After a motor's teeth are wound, each slot is still open toward the rotor. Please close it so that no wire can see the steel shoes or slip out.

Distances are from the motor's axis, along the teeth on either side, which stand at 30° to each other. The slot is lined with film 0.25 thick. Its lips lie under the shoes, with their free face at 40.75, and run from the slot's side to 9.2 from each tooth's centre line. The film's side face is at 5.75, joined to the lip by a 0.35 radius. The nearest wire surface is at 41.6. The mouth between the shoes is 3 wide.

The core is 55 long and its liner stands out 2.2 at each end. The piece can only enter endways, past finished coils, and is varnished in place. The voltage is 200 V. We use 240,000 a year.

Only 0.85 lies between the lips and the nearest wire, so a thick moulded wedge is out. Polyester film 0.35 thick leaves 0.5 of room for sliding it in endways, and is stiffer than the liner.

The two lips lie at 30° to each other, so the strip has one hot fold along its middle, with a 2 mm inside radius. The fold makes it lie flat on both lips and stiffens it against buckling as it is pushed through.

Each edge starts 6.1 from the tooth's centre line, exactly where the liner's inner radius ends. Closer in, it would ride up on that radius. From there it laps the lip by 3.1, which makes a long path from wire to steel round the joint.

It is 59.4 long, flush with the liner at both ends. A steel-rule die cuts it, and varnish holds it.

The model, in build123d:

```python
"""Slot wedge. Closes a slot's mouth after winding: it lies on both lips of the liner."""

from math import cos, dist, radians, sin
from build123d import *

SHEET = 0.5
SHEETS = 110
CORE_L = SHEET * SHEETS
SLOTS = 12
TOOTH_W = 11
SHOE_Y = 40.5
SLOT_R = 0.6
LINER_T = 0.25
LINER_OVER = 2.2
LINER_L = CORE_L + 2 * LINER_OVER
WEDGE_T, WEDGE_FROM, WEDGE_BEND = 0.35, TOOTH_W / 2 + SLOT_R, 2  # it laps the liner's lips by 3.1: over 4 from wire to steel


def polar(radius, angle):
    return radius * cos(radians(angle)), radius * sin(radians(angle))


def turned_by(points, angle):
    c, s = polar(1, angle)
    return [(p[0] * c - p[1] * s, p[0] * s + p[1] * c, *p[2:]) for p in points]


def mirrored(points):
    """The other half of an outline that is symmetric about Y."""
    return [(-p[0], *p[1:]) for p in reversed(points) if abs(p[0]) > 1e-9]


def outline(points, plane=Plane.XY):
    """A closed outline; a third number rounds that corner."""
    with BuildSketch(plane) as sketch:
        Polygon(*[p[:2] for p in points], align=None)
        for radius in sorted({p[2] for p in points if len(p) > 2}):
            corners = [p[:2] for p in points if p[2:] == (radius,)]
            fillet([v for v in sketch.vertices() if any(dist((v.X, v.Y), c) < 1e-5 for c in corners)], radius)
    return sketch.sketch


HALF_SLOT = 180 / SLOTS

under, over = SHOE_Y + LINER_T, SHOE_Y + LINER_T + WEDGE_T
side = turned_by([(WEDGE_FROM, under), (WEDGE_FROM, over)], HALF_SLOT)
ridge = [(0, y / cos(radians(HALF_SLOT)), radius) for y, radius in ((under, WEDGE_BEND), (over, WEDGE_BEND + WEDGE_T))]
with BuildPart() as wedge:
    extrude(outline([*mirrored(side), ridge[0], *side, ridge[1]][::-1]), LINER_L, dir=(0, 0, 1))

result = wedge.part
```
